Datum: x from the paper's middle, y back from the printer's front, z up from the table; mm.

- Closes the paper and ribbon bay of a desktop receipt printer. Comes off by hand, under 15 N.
- Rests on the top case's shoulder, z 68. The opening in it is x ±61.5 and ends at y 137. In front, a plateau 79 high overhangs to y 79.8, underside z 76.5. A wall stands at x +66.5.
- Slots through the shoulder: x ±60 to ±64.4, y 115.6 to 132. Below them are catch edges at x ±64.6, z 54.
- Paper roll 70 × 70, centre y 173, z 66. Its spindle, 10 across, ends at x ±44. The cradle's rim is x ±42 and runs back to y 214.
- The mechanism reaches z 73.5 up to y 81.5, and z 72 behind that. Above z 64 it stays within x ±51.
- Paper, 70 wide, rises at y 94. A tear bar needs screw seats at x ±50, y 86, z 73.2.
- Height limit z 125. Flame class V-0.
- 30,000 a year.

The cover must clear a full roll, let the receipt out and come off without tools. It is moulded in ABS V0 with 2.5 mm walls and 2° of draft.

The hood has an outer radius of 41, so 38.5 inside for a roll of radius 35, and tops out at z 112. Blisters on its sides house the spindle's ends. The paper slot is 80 × 4.5 mm, at the bottom of a recess.

Two front tabs reach 2.8 mm under the plateau's edge. Behind them, two hooks 1.6 mm thick bite 1 mm under the catches. The barb lies 15 mm below the hook's root and bends 1.2 mm to pass the slot's edge, so the strain is 1.5 × 1.6 × 1.2 / 15² = 1.3%, which ABS bears repeatedly. The barbs slope on both faces, so a pull frees them; I estimate 6 to 10 N, to be tested.

Windows in the hood's upper corners give the fingers a grip. They are open at the top as well as the side, so the mould needs no slides.

The model, in CadQuery:

```python
"""Cover."""

import math
import cadquery as cq

WIDTH, DEPTH, WALL, DRAFT, EDGE = 240, 170, 2.5, 2, 3
SHOULDER = 68
TOP = 79
MID = -47  # middle of the paper
COVER_Y = 81
COVER_END = 165
COVER_HALF = 64
HOOD, HOOD_R, HOOD_HALF, HOOD_SLOPE = (173, 71), 41, 42, 40
WINDOW_R, WINDOW_ANGLES, WINDOW_W = 23, (34, 116), 11
BLISTER_R, BLISTER_HALF, BLISTER_Z = 10, 48, 77
SLOT_Y, SLOT_HALF, SLOT_DEPTH = (85, 101), 46, 3.5
HOOK_Y = 120
HOOK_W = 8
HOOK_T = 1.6
HOOK_BARB = 1.6
CATCH_Z = 54
HOOK_FACE = [(0, SHOULDER), (0.15, CATCH_Z + 0.45), (HOOK_BARB, CATCH_Z - 1)]
TAB_X, TAB_Y, TAB_Z = (53.5, 59.5), (COVER_Y - 4, COVER_Y + 0.4), TOP - WALL - 0.2  # the cover's front tabs, under the plateau's edge
TEAR_SCREWS = [(-50, 86), (50, 86)]
TEAR_Z = 73.2
CRADLE_Y = 137
PLATEN_Y = 94
LEAN = math.tan(math.radians(DRAFT))


def polar(r, angle, about=(0, 0)):
    return about[0] + r * math.cos(math.radians(angle)), about[1] + r * math.sin(math.radians(angle))


def plate(points, start, end, plane="YZ"):
    """An outline extruded square to a plane."""
    return cq.Workplane(plane).workplane(offset=start).polyline(points).close().extrude(end - start)


def tier(x0, x1, y0, y1, z0, z1, r=0, draft=DRAFT):
    """A block that narrows from z0 to z1, with all edges but those at z0 rounded."""
    base = cq.Plane(((x0 + x1) / 2, (y0 + y1) / 2, z0), (1, 0, 0), (0, 0, 1 if z1 > z0 else -1))
    block = cq.Workplane(base).rect(abs(x1 - x0), abs(y1 - y0)).extrude(abs(z1 - z0), taper=draft)
    if r:
        block = block.edges().filter(lambda e: abs(e.Center().z - z0) > 0.01).fillet(r)
    return block


def arch(z, r, half, edge, slope=90 - DRAFT):
    """A round-topped body across the roll that stands on the shoulder."""
    rise = z - SHOULDER
    front, rear = polar(r, 90 + slope, (HOOD[0], rise)), polar(r, DRAFT, (HOOD[0], rise))
    return (
        cq.Workplane("YZ")
        .moveTo(*front)
        .lineTo(front[0] - front[1] / math.tan(math.radians(slope)), 0)
        .lineTo(rear[0] + rear[1] * LEAN, 0)
        .lineTo(*rear)
        .threePointArc((HOOD[0], rise + r), front)
        .close()
        .extrude(half + 1, both=True)
        .intersect(tier(-half, half, 0, 2 * DEPTH, 0, 60))
        .edges()
        .filter(lambda e: e.Center().z > 0.01 and abs(e.Center().x) > 1)
        .fillet(edge)
        .translate((MID, 0, SHOULDER))
    )


def cover_form(inset):
    body = tier(MID - COVER_HALF + inset, MID + COVER_HALF - inset, COVER_Y - 10, COVER_END - inset, SHOULDER, TOP - inset, max(EDGE - inset, 0.8))
    if not inset:
        body = body.cut(tier(-WIDTH, WIDTH, 0, COVER_Y + 0.6, TOP + 1, SHOULDER - 1, draft=3))
    return (
        body
        .union(arch(HOOD[1], HOOD_R - inset, HOOD_HALF - inset, max(EDGE - inset, 0.8), HOOD_SLOPE))
        .union(arch(BLISTER_Z, BLISTER_R - inset, BLISTER_HALF - inset, 3.5 - inset))
    )


def paper_slot():
    """The recess from which the receipt rises; its front slope backs the tear bar."""
    z = TOP - SLOT_DEPTH
    outline = [(SLOT_Y[0], TOP), (PLATEN_Y - 2, z + 0.3), (PLATEN_Y - 2, z), (SLOT_Y[1] - 0.2, z), (SLOT_Y[1], TOP)]
    return plate(outline, MID - SLOT_HALF - 1, MID + SLOT_HALF + 1).intersect(
        tier(MID - SLOT_HALF, MID + SLOT_HALF, 0, DEPTH, TOP, z, draft=3)
    )


def hook_prism(side, section, draft):
    """A section that hangs from the cover's side wall."""
    points = [(MID + side * (COVER_HALF + x), z) for x, z in section]
    return plate(points, -HOOK_Y - HOOK_W, HOOK_W - HOOK_Y, "XZ").intersect(
        tier(-WIDTH, WIDTH, HOOK_Y - HOOK_W / 2, HOOK_Y + HOOK_W / 2, SHOULDER, CATCH_Z - 5, draft=draft)
    )


z = TOP - SLOT_DEPTH
cover = (
    cover_form(0)
    .cut(cover_form(WALL))
    .union(tier(MID - SLOT_HALF - 2, MID + SLOT_HALF + 2, SLOT_Y[0] + 1, SLOT_Y[1] + 2, TOP - WALL, z - 1.8))
    .cut(paper_slot())
    .cut(plate([(PLATEN_Y - 2, z), (PLATEN_Y + 2.5, z), (PLATEN_Y + 2.6, z - 0.6), (PLATEN_Y + 6, z - 2), (PLATEN_Y - 5, z - 2)], MID - 40, MID + 40))
)

window = (
    cq.Sketch()
    .polygon([HOOD, *[polar(2 * HOOD_R, a, HOOD) for a in (WINDOW_ANGLES[0], 75, WINDOW_ANGLES[1])], HOOD])
    .push([HOOD])
    .circle(WINDOW_R, mode="s")
    .reset()
    .vertices(cq.selectors.BoxSelector((HOOD[0] - 30, HOOD[1], -1), (HOOD[0] + 30, HOOD[1] + 30, 1)))
    .fillet(2)
)

for side in (-1, 1):
    cover = cover.cut(
        cq.Workplane("YZ")
        .workplane(offset=MID + side * (HOOD_HALF - WINDOW_W))
        .placeSketch(window)
        .extrude(side * 15)
    )
    cover = cover.union(
        hook_prism(side, [*HOOK_FACE, (HOOK_BARB, CATCH_Z - 1.5), (0, CATCH_Z - 4.5), (0.2 - HOOK_T, CATCH_Z - 4.5), (-HOOK_T, SHOULDER)], 1)
    )
    cover = cover.union(
        plate([(TAB_Y[0], TAB_Z), (TAB_Y[1], TAB_Z), (TAB_Y[1], TAB_Z + 0.3), (COVER_Y + 4, TAB_Z + 0.3), (COVER_Y + 3, TAB_Z - 2), (TAB_Y[0] + 0.2, TAB_Z - 2)],
              MID + side * TAB_X[0], MID + side * TAB_X[1])
    )
    x = MID + side * (COVER_HALF - WALL - 0.3)  # ribs that locate it in the opening
    for y in (COVER_Y + 6, CRADLE_Y - 1.6):
        cover = cover.union(tier(x - side * 4.2, x + side * 1.2, y - 0.9, y + 0.9, TOP - WALL + 0.3, SHOULDER, draft=1))
        cover = cover.union(tier(x - side * 4, x, y - 0.7, y + 0.7, SHOULDER, SHOULDER - 3, draft=1))

bosses = [(MID + x, y) for x, y in TEAR_SCREWS]
boss_h = TOP - WALL - TEAR_Z
for x, y in bosses:
    cover = cover.union(
        cq.Workplane(obj=cq.Solid.makeCone(
            2.5, 2.5 - boss_h * math.tan(math.radians(1)), boss_h, cq.Vector(x, y, TOP - WALL), cq.Vector(0, 0, -1)
        ))
    )
cover = cover.cut(cq.Workplane("XY", origin=(0, 0, TEAR_Z)).pushPoints(bosses).circle(1.8 / 2).extrude(4.7))

result = cover
```
